At the free end of a robot's brush roller, one part must carry the bearing, stand still, and keep the roller from wandering. The owner lifts it out with the roller to clear hair.

Distances run outward from the roller's end face, along its axis:
- A 624 bearing (4 x 13 x 5) sits in the roller, flush with that face. Its outer ring turns at 1,300 rpm.
- A fixed rib from 4.6 to 6.65 mm has a notch, open downward, 14 mm wide at its roof, which is 7.05 mm above the axis.
- A removable guard closes the notch with a saddle 7.05 mm below the axis, from 4.6 to 6.4 mm, and has a stop at 8.6 mm.
- The guard's floor lies at least 10 mm below the axis.
- A jam puts up to 11 N on the bearing; slanted blades push either way along the axis.

100,000 a year.

A square body cannot turn in a square notch, so the cap is a 14 mm block with a 4.04 mm journal pressed into the bearing. It needs no screw and drops out with the roller.

A flange 18 mm square and 1.6 mm thick sits just outside the rib. The rib stops it one way and the guard's stop the other, with 0.35 mm of float in all. So this one flange holds the whole roller endways.

Between block and journal stands a 6 mm shoulder, 0.7 mm high. It meets only the bearing's inner ring, so nothing rubs on the turning roller. The rib is too thin, and its notch too loose, to keep the cap from tilting, so the journal's root bears the rib's push from up to 6.65 mm away. At 11 N it sees 73 N mm, or about 11 MPa, where acetal yields at some 60 MPa.

I mould it in acetal, which is tough enough for the press fit. The block is hollow from outside, with walls of 1.6 to 1.8 mm, so that it does not sink.

The model, in build123d:

```python
"""Roller cap. It holds the roller's bearing, and lies in the notch of the fixed rib. Its flange, between that rib and the guard's stop, holds the roller both ways.
Here z runs outward along the axis from the roller's middle, so the roller's end face is at z = 69."""

import math
from build123d import *

DRAFT = 0.6
THIN = 1.8
LEAD_IN = 0.4
ROLLER_X = 0.5
CORE_L = 138
CAP_X = (70.2, 77.8)
CAP_W = 14
CAP_FLANGE = 18
CAP_FLANGE_T = 1.6


def rect(x0, x1, y0, y1, r=0, grow=0):
    with BuildSketch() as outline:
        with Locations(((x0 + x1) / 2, (y0 + y1) / 2)):
            size = abs(x1 - x0) + 2 * grow, abs(y1 - y0) + 2 * grow
            RectangleRounded(*size, r + grow) if r else Rectangle(*size)
    return outline.sketch


def discs(d, *points):
    with BuildSketch() as outline:
        with Locations(*(points or [(0, 0)])):
            Circle(d / 2)
    return outline.sketch


def prism(sketch, z0, z1, draft=DRAFT, on=Plane.XY):
    """The sketch extruded from z0 to z1, narrowing toward z1 by the draft."""
    base, way, solids = on.offset(z0), on.z_dir * math.copysign(1, z1 - z0), []
    for face in sketch.faces():
        solid = Solid.extrude(base * face, way * abs(z1 - z0))
        walls = [f for f in solid.faces() if abs(f.normal_at().dot(way)) < 0.5]
        solids.append(solid.draft(walls, Plane(base.origin, z_dir=way), draft) if draft else solid)
    return Part(solids)


def pad(sketch, z0, z1, draft=DRAFT, on=Plane.XY):
    add(prism(sketch, z0, z1, draft, on))


def pocket(sketch, mouth, floor, draft=DRAFT, on=Plane.XY):
    cut(prism(sketch, mouth, floor, draft, on))


def cut(*tools):
    add([solid for tool in tools for solid in tool.solids()], mode=Mode.SUBTRACT)


def join(*shapes):
    add([solid for shape in shapes for solid in shape.solids()])


def spigot(sketch, z0, z1, draft=0):
    """A shaft whose end at z1 is chamfered."""
    neck = z1 - math.copysign(LEAD_IN, z1 - z0)
    shaft = prism(sketch, z0, neck, draft)
    end = shaft.faces().sort_by(Axis.Z)[-1 if z1 > z0 else 0]
    join(shaft, prism(Sketch([Pos(0, 0, -neck) * end]), neck, z1, 35))


def square(flats, grow=0):
    return rect(-flats / 2, flats / 2, -flats / 2, flats / 2, flats / 8, grow)


z0, z1, end = CAP_X[0] - ROLLER_X, CAP_X[1] - ROLLER_X, CORE_L / 2
with BuildPart() as cap:
    pad(rect(-CAP_W / 2, CAP_W / 2, -CAP_W / 2, CAP_W / 2, 2), z1, z0)
    pad(square(CAP_FLANGE), z1, z1 - CAP_FLANGE_T, 0)
    pocket(rect(-CAP_W / 2, CAP_W / 2, -CAP_W / 2, CAP_W / 2, 2, -1.6), z1, z0 + THIN)
    pad(discs(6), z0, end, 0)
    spigot(discs(4.04), end, end - 5)

result = cap.part
```
